A carriage is driven by a pinion on a rack, and the fitter must be able to set the play between them. Design the piece that carries the gearbox and lets it shift. All positions are from the gearbox's axis; x points across the rack, y along it.

The gearbox has a 90 mm spigot, 10 long, a flange 120 square, and four M8 x 25 screws on a 140 circle at 45°, which clamp 12 mm of flange. Its 68 mm pinion must pass through from above. The carriage offers a pocket 140 in x by 200.1 in y, with 10 mm corners and four M10 threads at (±45, ±85). The gearbox's face belongs 16 mm above the pocket's floor. At worst the rack pushes with 5 kN along y and 1.8 kN along x. We build 200 a year.

The two directions need different treatment. Along the rack the piece must not move, so it is 200 mm long in a pocket of 200.1, and the pocket's ends take the 5 kN. Across the rack it is 136 wide in 140, which gives 2 mm each way to set the mesh. The four M10 holes are slots, 15 x 11 mm, to allow it.

Once set, only friction holds it in x. Four M10 screws at some 25 kN each, with a friction of 0.12, hold 12 kN against 1.8.

It is a plate of S235, 16 mm thick as the pinion's level asks, milled all over and blackened. The 90 mm bore goes right through: it centres the spigot and lets the pinion pass. The M8 threads use the full thickness, of which the screws fill 13 mm. The slots lie outside the gearbox's flange, so a key reaches their screws with the gearbox in place.

The part in CadQuery (millimetres):

```python
"""Gearbox slide."""

import cadquery as cq

LEAD_IN = 0.5
CLEARANCE = {3: 3.4, 4: 4.5, 5: 5.5, 6: 6.6, 8: 9, 10: 11, 12: 13.5, 16: 17.5}

SLIDE_SIZE = (136, 200, 10)  # width, height, corner radius
SLIDE_T = 16
SLIDE_RANGE = 4
GEARBOX_SPIGOT = (90, 10)
SLIDE_BOLTS = (90, 170, 10)  # spacing in x and y, size
GEARBOX_BOLTS = (140, 4, 45, 8)  # pitch circle, count, first angle, size

width, height, radius = SLIDE_SIZE
plate = (
    cq.Workplane("XY")
    .box(width, height, SLIDE_T, centered=(True, True, False))
    .edges("|Z")
    .fillet(radius)
)

# H7 bore for the gearbox spigot, with a lead-in
plate = (
    plate.faces(">Z")
    .workplane(origin=(0, 0, SLIDE_T))
    .cskHole(GEARBOX_SPIGOT[0], GEARBOX_SPIGOT[0] + 2 * LEAD_IN, 90)
)

# Slots that let the slide move on its bolts
dx, dy, size = SLIDE_BOLTS
plate = (
    plate.rarray(dx, dy, 2, 2)
    .slot2D(CLEARANCE[size] + SLIDE_RANGE, CLEARANCE[size])
    .cutThruAll()
)

# Tapped holes for the gearbox flange, threaded right through
d, count, first, size = GEARBOX_BOLTS
plate = plate.polarArray(d / 2, first, 360, count).hole(size)

result = plate
```
